- Houses the arm's controller on a greenhouse robot; 12 a year.
- Datum: middle of the underside; x rearward, y right, z up, mm.
- Stands on cross rails; M6 posts pass the floor at −126/±190 and 38/±190, and hold the lid, which seals on the rim.
- Units, 4 kg, up to 96 high, M4 in the floor: −30/136, −98/−76, 123/161, 67/9, 123/−29, 67/−161, −30/−119, −98/−151.
- Both side walls: filter grille 146 square at x −64, z 80, four M4 on a 105 square; a 120 fan behind the left one.
- Left wall: cover plate 74 by 150 at x 94, z 93, M4 at x 66, 122 and z 26, 93, 160.
- Front: handle, M6, y ±70, z 101.
- Rear, z 80: M20 gland y −120, M16 y −75, −35, 40; 32 mm barrel y 120.
- Drips and leaf dust.

Five faces with holes in all of them call for one laser-cut blank with four bends. I use 1.5 mm DC01 sheet: cheap, stiff enough for 4 kg of units, and soft enough to bend at a radius of one thickness. Powder coat keeps the damp off.

The tray is 280 mm long, 456 wide and 208 high. The length leaves 12.5 mm between the front posts' axes and the wall. The height takes the grilles, which end at z 153, and the cover plate, which ends at 168, with a plain band above them that keeps the rim straight for the seal.

Each grille has a 116 mm round opening, which lets the fan blow freely and leaves metal for the screws on their 105 mm square. Behind the cover plate is a window of 40 by 116 mm, so the plate overlaps it by 17 mm all round. The corners keep a gap of 0.5 mm for sealant instead of a weld.

CAD program (FreeCAD, mm):

```python
"""Cabinet."""

import FreeCAD as App
import Part
from FreeCAD import Vector

CLEAR = {3: 3.4, 4: 4.5, 5: 5.5, 6: 6.6, 8: 9, 10: 11}


class RAIL:
    at = (314, 438, 478, 602)


class CABINET:
    l, w, h, t, x = 280, 456, 208, 1.5, 440


CABINET_POSTS = [(x - CABINET.x, y) for x in (RAIL.at[0], RAIL.at[2]) for y in (-190, 190)]


class VENT:
    x, z, hole, pitch = -64, 80, 116, 105


class GLAND_PLATE:
    w, h, x, z = 74, 150, 94, 93
    screws = [(x, z) for x in (-28, 28) for z in (-67, 0, 67)]


class HANDLE:
    pitch, z = 140, 101


CABINET_Z = 80
CABINET_GLANDS = {"power": (-120, 20), "safety": (-75, 16), "pendant": (-35, 16), "data": (40, 16)}


class PANEL:
    d, arm_y = 32, 120  # the arm's socket on the cabinet


CABINET_UNITS = {"Arm supply": ((86, 230, 90), [(-64, 30)]), "Arm computer": ((74, 170, 40), [(95, 85)]), "Safety board": ((74, 150, 25), [(95, -95)]), "Brake resistor": ((86, 50, 30), [(-64, -135)])}
UNIT_INSET = 9


def round_bottom(l, w, h, z, radius):
    """A block standing at z, with its two bottom edges along y rounded."""
    block = Part.makeBox(l, w, h, Vector(-l / 2, -w / 2, z))
    edges = [e for e in block.Edges if abs(e.CenterOfMass.z - z) < 1e-6 and abs(e.CenterOfMass.y) < 1e-6]
    return block.makeFillet(radius, edges)


def folded(l, w, h, t, r):
    """A sheet bent up at both ends of x, with the inner radius r."""
    return round_bottom(l, w, h, 0, r + t).cut(round_bottom(l - 2 * t, w + 2, h, t, r))


def fold_tray(l, w, h, t):
    """A floor with four walls, bent at a radius of one thickness; the walls along x close the corners. The bead of sealant in each corner is left out"""
    along = folded(l, w - 6 * t, h, t, t)
    across = folded(w, l - 6 * t, h, t, t).rotated(Vector(0, 0, 0), Vector(0, 0, 1), 90)
    walls = []
    for y in (-w / 2, w / 2 - t):
        walls.append(Part.makeBox(l, t, h - 3 * t, Vector(-l / 2, y, 3 * t)))
    for x in (-l / 2, l / 2 - t):
        walls.append(Part.makeBox(t, w - 2 * t - 1, h - 3 * t, Vector(x, -(w - 2 * t - 1) / 2, 3 * t)))
    return along.multiFuse([across] + walls).removeSplitter()


def facing(point, way):
    """A place on a face, with the direction out of it."""
    return Vector(*point), Vector(*way)


def drill(part, places, d, depth):
    return part.cut([Part.makeCylinder(d / 2, depth, point, way * -1) for point, way in places])


def oblong(l, h, radius, depth, corner):
    """A block with its four edges along y rounded."""
    block = Part.makeBox(l, depth, h, corner)
    edges = [e for e in block.Edges if abs(e.CenterOfMass.y - corner.y - depth / 2) < 1e-6]
    return block.makeFillet(radius, edges)


def on_back(y):
    """On the cabinet's rear wall."""
    return facing((CABINET.l / 2, y, CABINET_Z), (1, 0, 0))


def unit_screws(size):
    return [(a * (size[0] / 2 - UNIT_INSET), a * (size[1] / 2 - UNIT_INSET)) for a in (-1, 1)]


def under(units, z):
    return [facing((x + dx, y + dy, z), (0, 0, -1)) for size, places in units.values() for x, y in places for dx, dy in unit_screws(size)]


def on_cabinet(side, x, z):
    return facing((x, side * CABINET.w / 2, z), (0, side, 0))


def vent_screws(side):
    return [on_cabinet(side, VENT.x + a * VENT.pitch / 2, VENT.z + b * VENT.pitch / 2) for a in (-1, 1) for b in (-1, 1)]


def gland_plate_screws():
    return [on_cabinet(-1, GLAND_PLATE.x + x, GLAND_PLATE.z + z) for x, z in GLAND_PLATE.screws]


def handle_screws():
    return [facing((CABINET.t - CABINET.l / 2, y, HANDLE.z), (1, 0, 0)) for y in (-HANDLE.pitch / 2, HANDLE.pitch / 2)]


cabinet = fold_tray(CABINET.l, CABINET.w, CABINET.h, CABINET.t)
for side in (-1, 1):
    cabinet = drill(cabinet, [on_cabinet(side, VENT.x, VENT.z)], VENT.hole, CABINET.t)
    cabinet = drill(cabinet, vent_screws(side), CLEAR[4], CABINET.t)
window_l, window_h = GLAND_PLATE.w - 34, GLAND_PLATE.h - 34
window_corner = Vector(GLAND_PLATE.x - window_l / 2, -CABINET.w / 2, GLAND_PLATE.z - window_h / 2)
cabinet = cabinet.cut(oblong(window_l, window_h, 4, CABINET.t, window_corner))
cabinet = drill(cabinet, gland_plate_screws(), CLEAR[4], CABINET.t)
cabinet = drill(cabinet, handle_screws(), CLEAR[6], CABINET.t)
for y, size in CABINET_GLANDS.values():
    cabinet = drill(cabinet, [on_back(y)], size + 0.2, CABINET.t)
cabinet = drill(cabinet, [on_back(PANEL.arm_y)], PANEL.d + 0.3, CABINET.t)
cabinet = drill(cabinet, [facing((x, y, CABINET.t), (0, 0, 1)) for x, y in CABINET_POSTS], CLEAR[6], CABINET.t)
cabinet = drill(cabinet, under(CABINET_UNITS, 0), CLEAR[4], CABINET.t)

result = cabinet
Part.show(result)
```
